- Hand knob that moves a knife forward through a worm; one turn is 0.048 mm, so it is often turned several times.
- Datum: front face of the bed's boss, 22 across.
- Shaft: 9.96 diameter, standing 17.1 out of the boss, with an M5 thread 11 deep in its end.
- The knob also stops the shaft from moving inward; about 0.1 play at the boss.
- Torque: about 0.2 N·m.
- Neighbouring knobs have their axes 68 to the left and 80 to the right. The table is 53 below.
- Oily fingers, leather dust.
- 300 pieces yearly.

For 0.2 N·m a 36 mm rim needs only 0.2/0.018 = 11 N from the fingers, and it leaves finger room beside the other knobs and above the table. I turn it from 6061 aluminium and anodise it dark, so it does not rust under the hand. But on a smooth rim oily fingers have a friction of only about 0.15: thumb and finger would have to pinch with 11/(2 × 0.15) = 37 N, too much for turn after turn. So the rim has a straight knurl of 1 mm pitch, 0.4 mm deep and 10 mm long, rolled before anodising. Its flanks stand at 45°, and push the skin sideways as hard as the skin presses inward on them. If only a third of the pinch bears on them and the rest rubs at 0.15, the grip is 0.33 + 0.67 × 0.15 = 0.43, and 11/(2 × 0.43) = 13 N is enough. A brush along the grooves clears them of leather dust.

A hub 20 mm across and 11 long carries the rim clear of the boss, and its end face is the shaft's stop. The bore is 10 mm and 17 deep. Its floor meets the end of the shaft, which sets the 0.1 mm play without measuring.

A 3 mm web remains between the bore and an 11.5 mm front recess. An M5 screw and washer in that recess pull the web onto the shaft. An M5 set screw through the hub carries the torque. The front also has a 4 mm blind hole.

The part in CadQuery (millimetres):

```python
"""Advance knob. z = 0 is the hub's end face, 0.1 in front of the boss; z points out of the bed, to the hand."""

from math import cos, pi, sin
import cadquery as cq

KNOB_PIN_R = 13.5
KNOB_DEPTH = 17

knob = (
    cq.Workplane("XZ")
    .moveTo(0, 0)
    .lineTo(9.5, 0)
    .lineTo(10, 0.5)
    .lineTo(10, 11)
    .lineTo(17.5, 11)
    .lineTo(18, 11.5)
    .lineTo(18, 23)
    .tangentArcPoint((16, 25), relative=False)
    .lineTo(0, 25)
    .close()
    .revolve(360, (0, 0, 0), (0, 1, 0))
)

# Straight knurl of 1 mm pitch, rolled 0.4 deep before anodising; 0.75 of the rim's cylinder stays plain at each end
GROOVES = 113
knurl = (
    cq.Workplane("XY", origin=(0, 0, 12.25))
    .polarArray(18.05, 180 / GROOVES, 360, GROOVES)
    .polygon(4, 0.9)
    .extrude(10)
)
knob = knob.cut(knurl)

# Shaft bore from below, and the set screw's hole into it
bore = cq.Workplane("XY").circle(10 / 2).extrude(KNOB_DEPTH)
set_screw = cq.Workplane("YZ", origin=(10, 0, 5.5)).circle(5 / 2).extrude(-7)
knob = knob.cut(bore).cut(set_screw)

# From the front (top here): the screw's hole and recess, and the blind hole, which stays empty
result = (
    knob.faces(">Z")
    .workplane(origin=(0, 0, 25))
    .cboreHole(5.5, 11.5, 5, depth=9)
    .pushPoints([(KNOB_PIN_R * cos(pi / 4), KNOB_PIN_R * sin(pi / 4))])
    .hole(4, 5)
)
```
